- A red belt between two grey tiers of a robot's waist. It also passes on the clamping force of the stack.
- Gap between the tiers: 10 mm. The tier below is 284 × 240 mm outside, the one above 306 × 256, both with cut corners and 3 mm walls.
- Four M5 tie rods run through at 95 mm to the sides and 55 mm ahead of and behind centre. Each pulls with 260 N.
- Round each rod a peg 10 mm across and 3 high rises from below; the tier above has sockets of 11 mm, 3.5 deep.
- The upper tier has notches front and rear, 13 mm high, 100 mm wide at the foot and 80 at the top, for the belt to fill.
- Leads and a mast pass up the middle.
- Outdoors. 12 a year.

The belt has to bridge two outlines, so it takes the larger one outside, 306 × 256 mm, and is hollow inside to 276 × 232 mm, where it rests on the smaller tier. It is printed in PA12, filled and painted red; a separate piece needs no masking.

Force goes through four columns 15 mm across, not through the rim. Each has a 10 mm peg on top and an 11 mm socket below. Opposite pegs are 220 mm apart and prints scatter, so the 1 mm of play lets all four enter. The ring left round a socket is 82 mm², and 260 N press it with 3.2 MPa. Webs of 3 mm tie the columns to the rim.

At front and rear a tab 12 mm high fills the notch with 1 mm to spare. An apron hangs 32 mm over the tier below, 1 mm clear of it, and hides the step. A gap of 0.3 mm would be too tight: the two aprons would have 0.6 mm of play over 240 mm, less the paint, where the scatter that the pegs allow for comes to 1.1 mm. With 1 mm on each side they have 2 mm, which leaves 0.9 mm for the paint; the apron's tip is still 2 mm thick.

CAD program (CadQuery, mm):

```python
"""Upper band."""

import cadquery as cq

SIDES = (1, -1)
CLEAR = {3: 3.4, 4: 4.5, 5: 5.5, 6: 6.6, 8: 9, 10: 11}  # ISO 273 clearance holes
WALL = 3  # of printed shells


def corners(a, b):
    return [(s * a, e * b) for e in (-1, 1) for s in SIDES]


def both_halves(half):
    return [*half, *[(-u, v) for u, v in reversed(half)]]


TIES = corners(95, 55)
COLUMN_D = 15
PEG_D = 10
PEG_H = 3
PEG_SOCKET = 11
TIERS = ((59, 129, 112, 103), (96, 142, 120, 111), (47, 153, 128, 119))  # height, half width, half depth, half width of the flat front
BAND_H, TIER_CORNER, TIER_R = (11, 10, 10), 34, 14
TABS = ((27, 18, 13), (39, 29, 13), (49, 39, 12))  # half width at the root and at the tip, height
APRONS = ((94, 79, 28), (108, 88, 30), (117, 100, 32))
APRON_GAP = 1  # to the tier below, front and rear; takes up the prints' scatter and the paint


def tier_outline(tier):
    _, half_x, half_y, flat = tier
    half = [(flat, -half_y), (half_x, TIER_CORNER - half_y), (half_x, half_y - TIER_CORNER), (flat, half_y)]
    return cq.Workplane("XY").polyline(both_halves(half)).close()


k = 2

high, above, below = BAND_H[k], TIERS[k], TIERS[k - 1]
root, tip, drop = APRONS[k]
tab_root, tab_tip, tab_high = TABS[k]
front = cq.Workplane("XZ", origin=(0, -above[2], 0))

apron = (
    front.polyline(both_halves([(root, 0), (tip, -drop)]))
    .close()
    .extrude(-(above[2] - below[2] - APRON_GAP))
    .intersect(
        cq.Workplane("YZ")
        .polyline([(-above[2], 0), (-below[2] - 3, -drop), (0, -drop), (0, 0)])
        .close()
        .extrude(root, both=True)
    )
)
tab = (
    front.polyline(both_halves([(tab_root, high), (tab_tip, high + tab_high)]))
    .close()
    .extrude(-2 * WALL)
)

inset = WALL + 1
opening = (
    tier_outline(below)
    .offset2D(-inset, "intersection")
    .extrude(high)
    .edges("|Z")
    .fillet(max(TIER_R - inset, 2))
)
band = (
    tier_outline(above)
    .extrude(high)
    .edges("|Z")
    .fillet(TIER_R)
    .cut(opening)
    .union(apron)
    .union(tab)
    .union(apron.mirror("XZ"))  # the rear apron
    .union(tab.mirror("XZ"))
)

# Four columns round the tie rods, webbed to the side walls; each has a peg that enters the piece above.
reach = below[1] - 1
tie_x, tie_y = TIES[0][0], abs(TIES[0][1])
webs = (
    cq.Workplane("XY")
    .pushPoints(corners((tie_x + reach) / 2, tie_y))
    .box(reach - tie_x, WALL, high, centered=(True, True, False))
)
ties = cq.Workplane("XY").pushPoints(TIES)
band = (
    band.union(webs)
    .union(ties.circle(COLUMN_D / 2).extrude(high))
    .union(cq.Workplane("XY", origin=(0, 0, high)).pushPoints(TIES).circle(PEG_D / 2).extrude(PEG_H))
    .cut(ties.circle(PEG_SOCKET / 2).extrude(PEG_H + 0.5))
    .cut(ties.circle(CLEAR[5] / 2).extrude(high + PEG_H))
)

result = band
```
